- Middle wheel of three spur gears in a robot's wrist. It passes motion between two shafts too far apart for small gears to mesh directly.
- Heights from the gear room's floor. Driving gear: module 1, 20 teeth, at 1 to 9 mm, 30.5 mm from this gear's axis. Driven gear: 27 teeth, at 2 to 8 mm, 34 mm away.
- It turns on a ball bearing 8 x 16 x 5 at 3 to 8 mm, whose inner ring sits on a fixed pin, against a collar 10.5 mm across that rises from the floor to 3 mm. The outer ring turns with this gear and must not creep toward the floor.
- Room: 46 mm diameter, 9 mm deep.
- The driving gear gives up to 1.1 N m, in both directions, and turns at 5,700 rpm. Play should be small. Grease.
- 3,000 a year.

The two centre distances fix the tooth count: 2 × 30.5 - 20 = 41, and 2 × 34 - 27 = 41 as well. At module 1 the gear is 43 mm across and has 1.5 mm to the wall all round.

The tooth force is 1.1 N m / 10 mm = 110 N. Over the 6 mm shared with the driven gear that bends the teeth with about 50 MPa. 42CrMo4, bought tempered to 30 HRC, takes this without hardening, so the blank is turned and hobbed and no heat treatment follows to distort the teeth. They are thinned by only 0.02 mm for play.

The gear is 7 mm wide, from 1 to 8 mm above the floor. Its bore is 16 mm, 0.009 mm under size, for the bearing's press fit. Over the lowest 2 mm it narrows to 13.5 mm, and this lip stops the outer ring from creeping toward the floor. It clears the pin's collar by 1.5 mm all round.

The part in build123d (millimetres):

```python
"""Idler gear. z = 0 is its lower face, 1 mm above the gear room's floor."""

import math
from collections import namedtuple
from build123d import *

Round = namedtuple("Round", "outer inner", defaults=[()])
Gear = namedtuple("Gear", "module teeth start end backlash")


def polar(radius, angles, centre=(0, 0)):
    """Spots on a circle: at these angles, or so many evenly spaced."""
    angles = [360 * k / angles for k in range(angles)] if isinstance(angles, int) else angles
    return tuple((centre[0] + radius * math.cos(math.radians(a)), centre[1] + radius * math.sin(math.radians(a))) for a in angles)


LEAD_IN = 0.5
BEARING_FIT = 0.009
IDLER_TEETH = Gear(1, 41, 0, 7, 0.02)
IDLER = Round([(43, 7)], [(13.5, 2), (16 - BEARING_FIT, 7)])


def point(side, level, spot=(0, 0)):
    u, v = spot[:2]
    return Vector({"X": (level, u, v), "Y": (u, level, v), "Z": (u, v, level)}[side[-1]])


def neighbours(corners):
    """Each corner with its radius and the directions in which the outline comes and goes."""
    for before, here, after in zip([corners[-1], *corners], corners, [*corners[1:], corners[0]]):
        p = Vector(here[:2])
        yield p, here[2], (p - Vector(before[:2])).normalized(), (Vector(after[:2]) - p).normalized()


def corner_arcs(corners):
    """Start, middle and end of each rounded corner."""
    arcs = []
    for p, radius, come, go in neighbours(corners):
        half = math.acos(max(-1, min(1, come.dot(go)))) / 2
        leg = radius * math.tan(half)
        middle = p + (go - come).normalized() * radius * (1 / math.cos(half) - 1) if radius else p
        arcs.append([(q.X, q.Y) for q in (p - come * leg, middle, p + go * leg)])
    return arcs


def outline(corners, side="Z", level=0):
    """The sketch through corners (u, v, radius)."""
    arcs = [[point(side, level, spot) for spot in arc] for arc in corner_arcs(corners)]
    edges = []
    for arc, following in zip(arcs, [*arcs[1:], arcs[0]]):
        if (arc[0] - arc[2]).length > 1e-6:
            edges.append(Edge.make_three_point_arc(*arc))
        if (arc[2] - following[0]).length > 1e-6:
            edges.append(Edge.make_line(arc[2], following[0]))
    return Face(Wire(edges))


def spun(corners, place=Location(), mode=Mode.ADD):
    """Revolves corners (r, z) or (r, z, radius) about the z of a place."""
    with BuildPart() as feature:
        revolve(outline([(*c, 0)[:3] for c in corners], "Y"), Axis.Z)
    add(place * feature.part, mode=mode)


def contour(steps, hand, sharp=()):
    """One side of a turned piece from z = 0, its outer corners chamfered. hand: 1 outside, -1 inside."""
    line, start = [], 0
    for k, (d, end) in enumerate(steps):
        for z, other, inward in ((start, k - 1, 1), (end, k + 1, -1)):
            rise = hand * (d - steps[other][0]) / 2 if 0 <= other < len(steps) else math.inf
            lead = LEAD_IN if d and rise >= 1 and end - start >= 2 and d not in sharp else 0
            line += [(d / 2 - hand * lead, z), (d / 2, z + inward * lead)][::inward] if lead else [(d / 2, z)]
        start = end
    return line


def turned(piece, sharp=()):
    inner = piece.inner or [(0, piece.outer[-1][1])]
    spun(contour(piece.outer, 1, sharp) + contour(inner, -1, sharp)[::-1])


def cut_teeth(gear):
    """Cuts involute gaps, 20 degrees, into a blank; a tooth stands on +x."""
    pitch_r, pressure = gear.module * gear.teeth / 2, math.radians(20)
    base_r, root_r, out_r = pitch_r * math.cos(pressure), pitch_r - 1.25 * gear.module, pitch_r + 1.25 * gear.module

    def flank(r, hand):
        roll = math.acos(min(base_r / r, 1))
        gap = math.pi / 2 / gear.teeth + gear.backlash / 2 / pitch_r + math.tan(roll) - roll - math.tan(pressure) + pressure
        return polar(r, [180 / gear.teeth + hand * math.degrees(gap)])[0]

    low_r = max(base_r, root_r)
    with BuildPart() as gap:
        with BuildSketch(Plane.XY.offset(gear.start), mode=Mode.PRIVATE) as sketch:
            with BuildLine():
                for hand in (1, -1):
                    Spline(*(flank(low_r + (out_r - low_r) * k / 6, hand) for k in range(7)))
                    if low_r > root_r:
                        Line(flank(root_r, hand), flank(low_r, hand))
                for r in (root_r, out_r):
                    Line(flank(r, 1), flank(r, -1))
            make_face()
        extrude(sketch.sketch, gear.end - gear.start, dir=(0, 0, 1))
    add([Rot(0, 0, 360 * k / gear.teeth) * gap.part for k in range(gear.teeth)], mode=Mode.SUBTRACT)


with BuildPart() as part:
    turned(IDLER)
    cut_teeth(IDLER_TEETH)

result = part.part
```
